Robot grippers bolt to a standard face at the end of the arm. This piece provides it and closes the arm's end. Datum: tool face, z = 0, pointing into the arm.

Requirements:
- Tool side: ISO 9409-1-50-4-M6, with a 31.5 mm recess, four M6 threads on a 50 mm circle at 45° and a 6 mm dowel hole at 0°.
- Arm side: a tubular body ends at z = 16.2, bore 66 mm, outside 89 mm with its light ring, with four M4 threads on a 75 mm circle at 45°.
- A circuit board hangs inside on four M3 standoffs, on a 52 mm circle at 0°, 5 mm off this piece.
- Moment or torque: 54 N m peak, 70 in an emergency stop.
- No water may pass, IP54, even with no tool fitted.
- Diameter at most 100 mm. 300 a year; tools are changed often.

The piece is round, so it is turned from 6061-T6 bar, drilled on the mill and anodised against wear from tool changes.

A 63 mm boss carries the standard pattern. Behind it, a disc 5 mm thick and 89 mm across meets the body. Its four M4 screws are countersunk beside the boss, clear of any tool. At 4 kN each they hold 4 x 4 kN x 0.15 x 0.0375 m = 90 N m by friction, against 70.

A ring 2 mm high enters the body's bore with 0.04 mm of play and centres the face on the last axis.

The middle stays solid to keep water out. The M6 threads are 11 mm deep and their drillings 13, which leaves 3.2 mm of metal, or 1.7 mm under the drill's point. The standoffs' holes come from inside, and stop 3.7 mm short of the dowel hole where the two nearly line up, or about 1.5 mm with the points of both drills. The joint to the body has only flat metal faces, so IP54 must be tested there.

CAD program (OpenSCAD, mm):

```openscad
// Tool flange. z points into the arm, and the tool face, the brief's z = 0, lies at z = -113.2 here.

$fn = 180;

FLANGE_OFFSET = 113.2;
PLAY = 0.04;
EDGE = 0.5;  // lead-in
TOOL_RADIUS = 44.5;
TOOL_BORE = 33;
TOOL_LOW = -97;
TOOL_DISC = 5;
TOOL_PCD = 75;
TOOL_SCREWS = 4;
TOOL_PILOT = [2.5, 2];  // wall and height
ISO_D = 63;  // ISO 9409-1-50-4-M6
ISO_PCD = 50;
ISO_PILOT = 31.5;
TOOL_BOARD_PCD = 52;
eps = 0.2;

module circle_of(pcd, count, start = 0) {
    for (k = [0 : count - 1])
        rotate([0, 0, start + k * 360 / count])
            translate([pcd / 2, 0, 0])
                children();
}

// The holes run from their mouth at z = 0 upward.
module drilled(d, depth) {
    translate([0, 0, -eps])
        cylinder(d = d, h = depth + eps);
}

module clearance(d, depth, sink) {
    drilled(d, depth + eps);
    translate([0, 0, -eps])
        cylinder(r1 = sink / 2 + eps, r2 = d / 2, h = (sink - d) / 2 + eps);
}

module tapped(m, pitch, thread) {
    drilled(m, thread);
    drilled(m - pitch, thread + 2 * pitch);
}

module tool_flange_profile() {
    face = -FLANGE_OFFSET;
    pilot = TOOL_BORE - PLAY / 2;
    inner = TOOL_BORE - TOOL_PILOT[0];
    crest = TOOL_LOW + TOOL_PILOT[1];
    disc = TOOL_LOW - TOOL_DISC;
    disc_edge = 1.5;
    rim_edge = 0.3;

    polygon([
        [0, face + 6],
        [ISO_PILOT / 2, face + 6],
        [ISO_PILOT / 2, face + EDGE],
        [ISO_PILOT / 2 + EDGE, face],
        [ISO_D / 2 - EDGE, face],
        [ISO_D / 2, face + EDGE],
        [ISO_D / 2, disc],
        [TOOL_RADIUS - disc_edge, disc],
        [TOOL_RADIUS, disc + disc_edge],
        [TOOL_RADIUS, TOOL_LOW - rim_edge],
        [TOOL_RADIUS - rim_edge, TOOL_LOW],
        [pilot, TOOL_LOW],
        [pilot, crest - EDGE],
        [pilot - EDGE, crest],
        [inner + EDGE, crest],
        [inner, crest - EDGE],
        [inner, TOOL_LOW],
        [0, TOOL_LOW]
    ]);
}

// ISO 9409-1-50-4-M6, its own screws, and the standoffs of the board.
module tool_flange_holes() {
    translate([0, 0, -FLANGE_OFFSET]) {
        circle_of(ISO_PCD, 4, 45)
            tapped(m = 6, pitch = 1, thread = 11);
        translate([ISO_PCD / 2, 0, 0])
            drilled(d = 6, depth = 6);  // reamed
    }
    translate([0, 0, TOOL_LOW - TOOL_DISC])
        circle_of(TOOL_PCD, TOOL_SCREWS, 45)
            clearance(d = 4.5, depth = TOOL_DISC, sink = 8.96);
    translate([0, 0, TOOL_LOW])
        mirror([0, 0, 1])
            circle_of(TOOL_BOARD_PCD, 4)
                tapped(m = 3, pitch = 0.5, thread = 5.5);
}

difference() {
    rotate_extrude()
        tool_flange_profile();
    tool_flange_holes();
}
```
